The hub joins a drive wheel's rubber tread to a reducer that sits inside the wheel. Datum is the reducer's output face, outward positive. That face is 62 mm across, with a 30 mm spigot 5 mm long and six M6 threads on a 46 mm circle. The reducer's fixed body is 86 mm across up to -4 mm; its 112 mm flange and screw heads reach from -30 to -16 mm. The tread, 125 mm inside and 44 mm wide, lies from -27 to +17 mm. A 2.66 mm cap, 97 mm across with two ears 122 mm over all and 6 mm wide, must finish flush at +17 mm, on four M4 screws on a 71 mm circle, and come off for service. The wheel carries 1.5 kN and 57 N m on warehouse floors; 800 a year.

Almost every feature is round, so I turn the hub from 6061-T6 bar and mill only the slots and holes. A casting would need a tool that 800 a year hardly repays.

A 7 mm web sits on the output face, close to the tread's middle, so the load has little overhang. Six M6 screws at about 9.5 kN hold 6 x 9,500 x 0.14 x 0.023 = 184 N m by friction, three times the peak. Behind the web the bore is 96 mm, 5 mm clear of the reducer all round. It opens to 116 mm for the last 15 mm, over the flange and its screw heads, and leaves a 4.5 mm rim there. In front, a 60 mm well hides the screw heads under the cap. The cap's recess and ear slots are 2.66 mm deep, so it lies flush. As a flush cap gives no grip, a small nick beside each ear takes a tool to prise it out.

The part in FreeCAD (millimetres):

```python
"""Wheel hub. z = 0 is its inner end and z points outward; the reducer's output face, the brief's datum, lies at z = 27."""

import math
import FreeCAD as App
import Part
from FreeCAD import Vector

T_TRIM = 2.66
CLEAR = {3: 3.4, 4: 4.5, 5: 5.5, 6: 6.6, 8: 9, 10: 11}
LEAD_IN = 0.5
WHEEL_W = 44
HUB_D = 125
CAP_D, CAP_PCD, CAP_PLAY = 97, 71, 0.6
CAP_EARS, PRY_D, PRY_PCD = (122, 6), 3, 108  # two ears clock the cap; beside each is a nick to prise it out
HUB_FACE, HUB_WEB, HUB_MOUTH, HUB_BORE, HUB_WELL = 27, 7, (116, 15), 96, 60
OUTPUT_PCD = 46
OUTPUT_PILOT = 30
SIDES = (-1, 1)  # left, right


def circle_of(diameter, count, start=0, about=(0, 0)):
    return [(about[0] + diameter / 2 * math.cos(a), about[1] + diameter / 2 * math.sin(a)) for a in (math.radians(start + 360 * k / count) for k in range(count))]


def holes(points, d, z=WHEEL_W, depth=WHEEL_W):
    """Cylinders to cut, going down from z."""
    return [Part.makeCylinder(d / 2, depth, Vector(x, y, z - depth)) for x, y in points]


def turned(profile):
    """Revolves (diameter, z) points about Z."""
    points = [Vector(d / 2, 0, z) for d, z in profile]
    section = Part.Face(Part.makePolygon(points + points[:1]))
    return section.revolve(Vector(0, 0, 0), Vector(0, 0, 1), 360)


def slot(length, width, z, height):
    """A round-ended slot along X, centred on Z."""
    x, r = (length - width) / 2, width / 2
    outline = Part.Wire([
        Part.LineSegment(Vector(-x, -r, z), Vector(x, -r, z)).toShape(),
        Part.Arc(Vector(x, -r, z), Vector(x + r, 0, z), Vector(x, r, z)).toShape(),
        Part.LineSegment(Vector(x, r, z), Vector(-x, r, z)).toShape(),
        Part.Arc(Vector(-x, r, z), Vector(-x - r, 0, z), Vector(-x, -r, z)).toShape(),
    ])
    return Part.Face(outline).extrude(Vector(0, 0, height))


HUB_BACK = [(HUB_MOUTH[0], 0), (HUB_MOUTH[0], HUB_MOUTH[1]), (HUB_BORE, HUB_MOUTH[1]), (HUB_BORE, HUB_FACE), (OUTPUT_PILOT + 1, HUB_FACE), (OUTPUT_PILOT, HUB_FACE + LEAD_IN), (OUTPUT_PILOT, HUB_FACE + HUB_WEB)]
HUB_FRONT = [(CAP_D + CAP_PLAY, WHEEL_W), (CAP_D + CAP_PLAY, WHEEL_W - T_TRIM), (HUB_WELL, WHEEL_W - T_TRIM), (HUB_WELL, HUB_FACE + HUB_WEB)]
EAR_SLOT = [size + CAP_PLAY for size in CAP_EARS]
PRY_NICKS, PRY_DEPTH = [(s * PRY_PCD / 2, s * EAR_SLOT[1] / 2) for s in SIDES], 4

hub = turned([(HUB_D, WHEEL_W), (HUB_D, 0), *HUB_BACK, *HUB_FRONT[::-1]])
hub = hub.cut(holes(circle_of(OUTPUT_PCD, 6), CLEAR[6]))
hub = hub.cut(holes(circle_of(CAP_PCD, 4), 4))
hub = hub.cut(holes(PRY_NICKS, PRY_D, WHEEL_W, PRY_DEPTH))
hub = hub.cut(slot(*EAR_SLOT, WHEEL_W - T_TRIM, T_TRIM))

result = hub.removeSplitter()
Part.show(result)
```
